Two of these carry a free-standing towel rail, one under each end of its lowest bar. Design one; we make 100,000 a year.

Datum: the floor point straight below the bar's axis. The bar runs sideways at 160 mm height. A plastic saddle sits between bar and foot. Its lower seat is a half-round trough for a 24 mm tube, 31 mm long from front to back, with its axis at 116 mm. A vertical steel sleeve, 12 mm across, passes through the foot on the centre line and is welded in; the fixing screw runs inside it.

The tips take domed rubber caps that fit a 24 mm tube. Each dome has a 14 mm radius centred on the tube's end.

The loaded rail's centre of gravity is 770 mm up, and it must stand on a 10° slope fore and aft. One tip may briefly carry 80 N. Keep within 400 mm front to back. The rail itself is 24 × 1 mm steel tube bent at 68 mm radius. Wet bathroom floor.

For 10° the tips must lie at least 770 × tan 10° = 136 mm from the centre. I put them at 155 mm, which gives about 11°. Over the caps the foot measures 339 mm.

The rail's own 24 × 1 mm tube in mild steel S235 suits the saddle and the caps, and its 68 mm bending die serves here too. Two draw bends make an arch. The crown is straight for 76 mm, so the 31 mm seat lies wholly on flat tube. The legs slope at 50° and end 14 mm above the floor, where the domes touch down.

A 12.1 mm hole goes through both walls of the crown for the sleeve. This is the weakest section. With 80 N on one tip the moment there is 80 × 155 = 12.4 Nm, or about 75 MPa even if the welded sleeve adds nothing; the steel yields at 235 MPa.

The foot is powder coated after the sleeve is welded in.

The model, in FreeCAD:

```python
"""Foot. The origin is on the crown's axis, 116 mm straight above the datum on the floor."""

from math import cos, radians, sin, tan

import FreeCAD as App
import Part
from FreeCAD import Vector

TUBE_D, BEND_R = 24, 68
TUBE_WALL = 1
TUBE_R, BORE_R = TUBE_D / 2, TUBE_D / 2 - TUBE_WALL
BAR_Z = 160
BOSS_D = 12
FOOT_CROWN, FOOT_ANGLE = 76, 50  # the arch's side view
SADDLE_H = 44
SLEEVE_HOLE = BOSS_D + 0.1
CAP_D = 28
CAP_R = CAP_D / 2
FOOT_Z = BAR_Z - SADDLE_H
LEG = (FOOT_Z - CAP_R) / sin(radians(FOOT_ANGLE))
KNEE_Y = FOOT_CROWN / 2 + BEND_R * tan(radians(FOOT_ANGLE / 2))
TOE_Y = KNEE_Y + LEG * cos(radians(FOOT_ANGLE))

toe_z = CAP_R - FOOT_Z
# where the bends run out into the legs
bend_y = FOOT_CROWN / 2 + BEND_R * sin(radians(FOOT_ANGLE))
bend_z = BEND_R * (cos(radians(FOOT_ANGLE)) - 1)
# halfway round the bends
mid_y = FOOT_CROWN / 2 + BEND_R * sin(radians(FOOT_ANGLE / 2))
mid_z = BEND_R * (cos(radians(FOOT_ANGLE / 2)) - 1)

toe = Vector(0, -TOE_Y, toe_z)
bend_1, crown_1 = Vector(0, -bend_y, bend_z), Vector(0, -FOOT_CROWN / 2, 0)
crown_2, bend_2 = Vector(0, FOOT_CROWN / 2, 0), Vector(0, bend_y, bend_z)

line = Part.Wire([
    Part.LineSegment(toe, bend_1).toShape(),
    Part.Arc(bend_1, Vector(0, -mid_y, mid_z), crown_1).toShape(),
    Part.LineSegment(crown_1, crown_2).toShape(),
    Part.Arc(crown_2, Vector(0, mid_y, mid_z), bend_2).toShape(),
    Part.LineSegment(bend_2, Vector(0, TOE_Y, toe_z)).toShape(),
])

toe_normal = Vector(0, cos(radians(FOOT_ANGLE)), sin(radians(FOOT_ANGLE)))
outside, bore = [
    line.makePipeShell([Part.Wire([Part.makeCircle(r, toe, toe_normal)])], True, False)
    for r in (TUBE_R, BORE_R)
]
tube = outside.cut(bore)

sleeve_hole = Part.makeCylinder(SLEEVE_HOLE / 2, 2 * TUBE_D, Vector(0, 0, -TUBE_D))
foot = tube.cut(sleeve_hole)

result = foot
Part.show(result)
```
